Job: seal the slot of a rodless cylinder from inside, at 8 bar, while the piston peels it out and puts it back at up to 2 m/s.

Heights are above the bore axis (bore 32 mm). The slot's seat is 9 mm wide at the bore and 6.2 mm at 16.7 high. The slot is 5.2 mm wide up to 18.5, then opens to 6 mm at 18.9. A dust strip lies at 19.85. Pressure spreads the slot by about 0.2 mm.

The barrel is 415 mm long and the caps end 20 mm beyond it. Draw the carriage 16 mm left of mid-barrel. It leads the band 7.8 mm down between 40 and 22.5 mm either side of its centre. In each cap the band drops 0.65 mm, from 3 to 11 mm beyond the barrel, and a 3.4 mm wide pad clamps it from above. All these bends have a 20 mm radius.

Three 0.45 mm steel cords, bonded in, take the 30 N pull. -20 to 80 °C; 1,200 a year.

One section has to seal, hold itself up and bend at every stroke. I extrude it in polyurethane of 50 Shore D round the cords, which run through three holes 1.2 mm apart at 16.8 mm height.

The foot is crowned and lies flush with the bore at its middle. It thins into two lips, 9.2 mm across and 0.03 mm thick at the tips. They are made 0.2 mm too high for the seat, so they press on it without air, and pressure makes them follow as the slot spreads. Their thin edges leave no step under the piston's seals.

Two ribs stand in the slot, 5.1 mm over their outsides. Beads make them 5.7 mm wide and catch 0.25 mm behind each ridge. The 3.8 mm gap between the ribs lets them bend inward to snap in, and takes the clamping pad at the ends. The band is straight when made and is cut with a tail to pull it by; it is drawn here bent and trimmed.

The part in build123d (millimetres):

```python
"""Inner band. x runs from mid-barrel, z from the barrel's underside, 32 mm below the bore axis."""

from build123d import *

BORE = 32
STROKE = 300
END_TO_CENTRE = 77.5  # end face to carriage centre at the end of the stroke
CAP_T = 20
LENGTH = STROKE + 2 * END_TO_CENTRE
BARREL_L = LENGTH - 2 * CAP_T
BORE_Z = 32
CARRIAGE_X = -16  # where the carriage stands, from mid-stroke
SEAT_W = 9
SEAT_Z = 48.7
SLOT_W = 5.2
RIDGE_Z = 50.5
SEAT_EDGE_Z = BORE_Z + ((BORE / 2) ** 2 - (SEAT_W / 2) ** 2) ** 0.5
BAND_FOOT_Z = BORE_Z + BORE / 2
BAND_WEB_Z, BAND_TOP_Z, BAND_GAP, BAND_PLAY = 49.7, 51.4, 3.8, 0.05
BAND_LIP_Z, BAND_LIP_T, BAND_LIP_W, BAND_LIP_ROOT_W = 47.5, 0.03, 9.2, 6  # feathered lips, free: the seat bends them down by 0.2, and they run out at its edge
BAND_CATCH, BAND_BEAD_H = 0.25, 0.2  # of each snap rib
CORD_D, CORD_PRIMER, CORD_Z, CORD_YS = 0.45, 0.015, 48.8, (-1.2, 0, 1.2)
BAND_DIP, BAND_HIGH_X, BAND_LOW_X, BAND_BEND_R = 7.8, 40, 22.5, 20  # its way through the carriage
BAND_END_DROP, BAND_END_HIGH_X, BAND_END_LOW_X = BAND_FOOT_Z - SEAT_EDGE_Z, 3, 11  # each pad presses it down onto the floor of the cap's channel


def both_sides(half):
    """An outline that is symmetric about its first coordinate."""
    return half + [(-a, b) for a, b in reversed(half) if a]


def band_section():
    """The inner band's free section, as (y, z): a foot with two thin lips, which the air presses onto the seat as the slot spreads,
    and two ribs that bend inward to snap behind the slot's ridges."""
    tip, rib, bead = BAND_LIP_W / 2, SLOT_W / 2 - BAND_PLAY, SLOT_W / 2 + BAND_CATCH
    shoulder_z, bead_z = SEAT_Z - BAND_PLAY, RIDGE_Z + BAND_CATCH
    half = [(tip, BAND_LIP_Z), (tip, BAND_LIP_Z + BAND_LIP_T), (BAND_LIP_ROOT_W / 2, shoulder_z), (rib, shoulder_z), (rib, RIDGE_Z - BAND_PLAY), (bead, bead_z),
            (bead, bead_z + BAND_BEAD_H), (rib - BAND_PLAY, BAND_TOP_Z), (BAND_GAP / 2, BAND_TOP_Z), (BAND_GAP / 2, BAND_WEB_Z)]
    with BuildSketch(mode=Mode.PRIVATE) as section:
        with BuildLine():
            Polyline(both_sides(half))
            ThreePointArc((-tip, BAND_LIP_Z), (0, BAND_FOOT_Z), half[0])
        make_face()
        with Locations([(y, CORD_Z) for y in CORD_YS]):
            Circle(CORD_D / 2 + CORD_PRIMER, mode=Mode.SUBTRACT)
    return section.sketch


def band_way():
    """The line of the inner band's cords, from end face to end face."""
    low, clamped = CORD_Z - BAND_DIP, CORD_Z - BAND_END_DROP
    dip = [(CARRIAGE_X - BAND_HIGH_X, CORD_Z), (CARRIAGE_X - BAND_LOW_X, low), (CARRIAGE_X + BAND_LOW_X, low), (CARRIAGE_X + BAND_HIGH_X, CORD_Z)]
    end = [(BARREL_L / 2 + BAND_END_HIGH_X, CORD_Z), (BARREL_L / 2 + BAND_END_LOW_X, clamped), (LENGTH / 2, clamped)]
    with BuildLine(Plane.XZ, mode=Mode.PRIVATE) as way:
        FilletPolyline(*[(-x, z) for x, z in reversed(end)], *dip, *end, radius=BAND_BEND_R)
    return way.wires()[0]


# Polyurethane of 50 Shore D, extruded round three steel cords; drawn as piston and pads bend it, with its tail trimmed off
with BuildPart() as band:
    with BuildSketch(Plane.YZ.offset(-LENGTH / 2)):
        with Locations((0, -BAND_END_DROP)):
            add(band_section())
    sweep(path=band_way())

result = band.part
```
